- Dark trim on the front cover of a cleanroom robot, joining two headlights and a scanner's slot into one face.
- Datum: cover's front face, middle plane x = 0, headlight axes at z = 0.
- Headlights at x = ±155: threaded barrels of 63 mm pass through to nuts behind the cover; their 98 mm rims bear on this part and stand 8 mm proud of it.
- The bumper's contact face is 27 mm ahead of the cover. The headlights must stay at least 9 mm behind it.
- Scanner slot in the cover: 174 × 44 mm, centred at z = −45. Hide its cut edge, but leave at least 160 × 36 mm open.
- A camera bezel above comes down to z = 26 at x = 0. Sensor heads of 22 mm lie at x = ±155 and ±248, z = −94.
- Wiped with alcohol; 10 °C of temperature change. 60 a year.

The headlights can clamp this part, so it needs no screws of its own. The bumper limit leaves 27 − 9 − 8 = 10 mm of thickness; I use 8 mm, which keeps a 426 mm wide piece flat between two clamping points.

Black acetal sheet is coloured right through and stands alcohol. At 60 a year it is routed in one set-up, with every feature cut from the front, so no mould is needed.

Each headlight gets a disc of 58 mm radius, 9 mm beyond its rim. A bar joins the discs. Its top edge dips to z = 4 in the middle, under the camera bezel, and its bottom narrows to pass between the sensor heads.

The scanner's opening is 170 × 40 mm, so it covers the cover's edge by 2 mm all round. Its 8 mm corners suit a router cutter. The headlight holes are 64.5 mm: over 310 mm and 10 °C acetal grows about 0.34 mm, which the play takes up. A 1.5 mm chamfer breaks the outer front edge.

The part in OpenSCAD (millimetres):

```openscad
// Fascia, lying on its back: x = 0 in the middle, y up from the headlight axes (the brief's z), z forward from the cover's face.
//
// LAMP_Z, SCAN_Z and the heights in FASCIA_BAR are measured from the floor.

$fn = 180;

BOTH = [1, -1];  // the +x side, then the -x side
LAMP_X = 155;
LAMP_Z = 237;
LAMP_D = 63;
FASCIA_T = 8;
FASCIA_R = 58;
FASCIA_EDGE = 1.5;
FASCIA_BAR = [[70, 152], [116, 183], [LAMP_X, 183], [LAMP_X, 280], [117, 280], [72, 241]];
FASCIA_FILLET = 10;
SCAN_SLOT_W = 170;
SCAN_SLOT_H = 40;
SCAN_Z = 192;
eps = 0.01;

function dir(a) = [cos(a), sin(a)];

// The angle of the outward normal of the edge from p to q.
function normal(p, q) = atan2(p.x - q.x, q.y - p.y);

// An arc whose outward normal turns from a to b; r is negative for an inner corner.
function arc(c, r, a, b) =
    let (n = ceil(abs(b - a) * $fn / 360))
    [for (i = [0 : n]) c + r * dir(a + (b - a) * i / n)];

// The corner p between edges with normals a and b, rounded by r and drawn inset by d.
function corner(p, r, a, b, d) =
    arc(p - r / cos((b - a) / 2) * dir((a + b) / 2), r - d, a, b);

// The angle at the lamp between an edge's normal and the fillet that joins the edge to the ring.
function joint(p, a) =
    acos(((p - [LAMP_X, 0]) * dir(a) + FASCIA_FILLET) / (FASCIA_R + FASCIA_FILLET));

// An outline from its right half.
function symmetric(half) =
    concat(half, [for (i = [len(half) - 1 : -1 : 0]) [-half[i].x, half[i].y]]);

// The outline, inset by d.
function fascia_outline(d = 0) =
    let (
        bar = [for (p = FASCIA_BAR) [p.x, p.y - LAMP_Z]],
        lamp = [LAMP_X, 0],
        r = FASCIA_FILLET,
        step = 360 / $fn,
        rise = normal(bar[0], bar[1]),
        under = normal(bar[1], bar[2]),
        slope = normal(bar[4], bar[5]),
        low = under - joint(bar[1], under),
        high = slope + joint(bar[5], slope)
    )
    symmetric(concat(
        corner(bar[0], r, -90, rise, d),
        corner(bar[1], -r, rise, under, d),
        arc(lamp + (FASCIA_R + r) * dir(low), -r - d, under, low),
        arc(lamp, FASCIA_R - d, low + step, high - step),
        arc(lamp + (FASCIA_R + r) * dir(high), -r - d, high, slope),
        corner(bar[5], -r, slope, 90, d)
    ));

// The plate, with its front edge chamfered.
module plate() {
    outer = fascia_outline();
    front = fascia_outline(FASCIA_EDGE);
    n = len(outer);
    polyhedron(
        points = concat(
            [for (p = outer) [p.x, p.y, 0]],
            [for (p = outer) [p.x, p.y, FASCIA_T - FASCIA_EDGE]],
            [for (p = front) [p.x, p.y, FASCIA_T]]
        ),
        faces = concat(
            [[for (i = [0 : n - 1]) i]],
            [for (k = [0, n], i = [0 : n - 1])
                let (j = (i + 1) % n)
                each [[k + i, k + n + i, k + n + j], [k + i, k + n + j, k + j]]],
            [[for (i = [n - 1 : -1 : 0]) 2 * n + i]]
        ),
        convexity = 6
    );
}

module fascia() {
    difference() {
        plate();
        translate([0, 0, -eps])
            linear_extrude(FASCIA_T + 2 * eps) {
                for (s = BOTH)
                    translate([s * LAMP_X, 0])
                        circle(LAMP_D / 2 + 0.75);
                translate([0, SCAN_Z - LAMP_Z])
                    offset(r = 8)
                        square([SCAN_SLOT_W - 16, SCAN_SLOT_H - 16], center = true);
            }
    }
}

fascia();
```
